This part holds a front caster of an indoor serving robot out beyond the edge of the base plate; 4,000 are needed a year. Measured from the robot's centre plane and the top of the 6.35 mm aluminium base plate, the plate ends 86 mm out, and the caster's 60 mm square seat is centred 142 mm out with its top face 48 mm up, held by two M6 screws from below that stand 28 mm apart along the arm. The caster sweeps a circle of 52 mm radius under its seat and pushes up with as much as 500 N, 20 mm off its swivel axis in any direction, while a lidar stand fills the first 26 mm from the centre plane and a sheet beam passes 67 mm above the plate. An M6 screw holds the beam 66 mm out and 57 mm above the plate; its head ends 9.5 mm behind the arm's middle plane, and it is driven from ahead, across the top of the arm.

The arm must step up 48 mm and reach over a swinging wheel, all in one plane. A profile laser cut from 15.88 mm S355 plate does this without bends or welds, and is then drilled, tapped and zinc plated.

The foot runs from 36 to 84 mm out, so it stays on the plate and clear of the wheel. Two M6 screws from below, 34 mm apart, hold it down. Two 4 mm dowels between them set its place, in holes of 4.13 mm that allow for pitch error.

Over the caster the arm is 11.65 mm deep. With the wheel trailing outward, the inner seat hole sees 500 N × 34 mm = 17 N m. The section left beside the hole has a modulus of 223 mm³, which gives 76 MPa, well under the yield of 355. The underside runs into the foot through 12 mm radii. Both seat holes are tapped right through.

CAD program (build123d, mm):

```python
"""Caster arm. Stands on two dowels in the base plate, and reaches out over a front caster. Drawn flat: x runs outward from the robot's centre plane, y upward from the floor, which lies 42.35 below the top of the base plate."""

import math
from build123d import *

CLEARANCE = 33
WALL = 3
BASE_T = 6.35
SIDES = (1, -1)  # right, left
AHEAD = (0, 1, 0)
ARM_X = 142
ARM_WIDTH = 15.88
ARM_TOP = 102
CASTER_HEIGHT = 84
CASTER_PLATE = (60, 2.5)
SEAT_SCREW = 14
CASTER_FOOT_X, CASTER_FOOT, CASTER_FOOT_SCREW, CASTER_FOOT_DOWEL = 60, (48, 22), 17, 7
PLATE_Z = CLEARANCE + WALL
PLATE_TOP = PLATE_Z + BASE_T
SEAT_TOP = CASTER_HEIGHT + BASE_T
DOWEL_HOLE, DOWEL_DEPTH = 4.13, 7  # slips over a 4 mm dowel that is pressed into the base plate, with room for the pitch error of a pair
PORT_THREAD = 18


def tan(angle):
    return math.tan(math.radians(angle))


def rounded(points):
    """A polygon of (x, y) or (x, y, corner radius), counter-clockwise."""
    with BuildSketch() as outline:
        Polygon(*[p[:2] for p in points], align=None)
        for x, y, r in (p for p in points if len(p) == 3):
            fillet(outline.vertices().sort_by_distance((x, y, 0))[0], r)
    return outline.face()


def peg(at, way, d, length, draft=0):
    """A round boss, pin or hole that widens along its way by the draft."""
    plane = Plane(origin=at, z_dir=way)
    return Solid.make_cone(d / 2, d / 2 + length * tan(draft), length, plane) if draft else Solid.make_cylinder(d / 2, length, plane)


(heel, toe), knee, tip = [CASTER_FOOT_X - s * CASTER_FOOT[0] / 2 for s in SIDES], PLATE_TOP + CASTER_FOOT[1], ARM_X + SEAT_SCREW + 8
outline = [(heel, PLATE_TOP, 1), (toe, PLATE_TOP, 1), (toe, knee, 12), (ARM_X - CASTER_PLATE[0] / 2 - 6, SEAT_TOP, 12), (tip, SEAT_TOP, 1), (tip, ARM_TOP, 4),
           (toe + 6, ARM_TOP, 20), (heel, knee + 2, 8)]
with BuildPart() as arm:
    extrude(rounded(outline), amount=ARM_WIDTH / 2, both=True)
    for s in SIDES:
        add(peg((ARM_X + s * SEAT_SCREW, SEAT_TOP, 0), AHEAD, 6, ARM_TOP - SEAT_TOP), mode=Mode.SUBTRACT)
        add(peg((CASTER_FOOT_X + s * CASTER_FOOT_SCREW, PLATE_TOP, 0), AHEAD, 6, PORT_THREAD), mode=Mode.SUBTRACT)
        add(peg((CASTER_FOOT_X + s * CASTER_FOOT_DOWEL, PLATE_TOP, 0), AHEAD, DOWEL_HOLE, DOWEL_DEPTH), mode=Mode.SUBTRACT)

result = arm.part
```
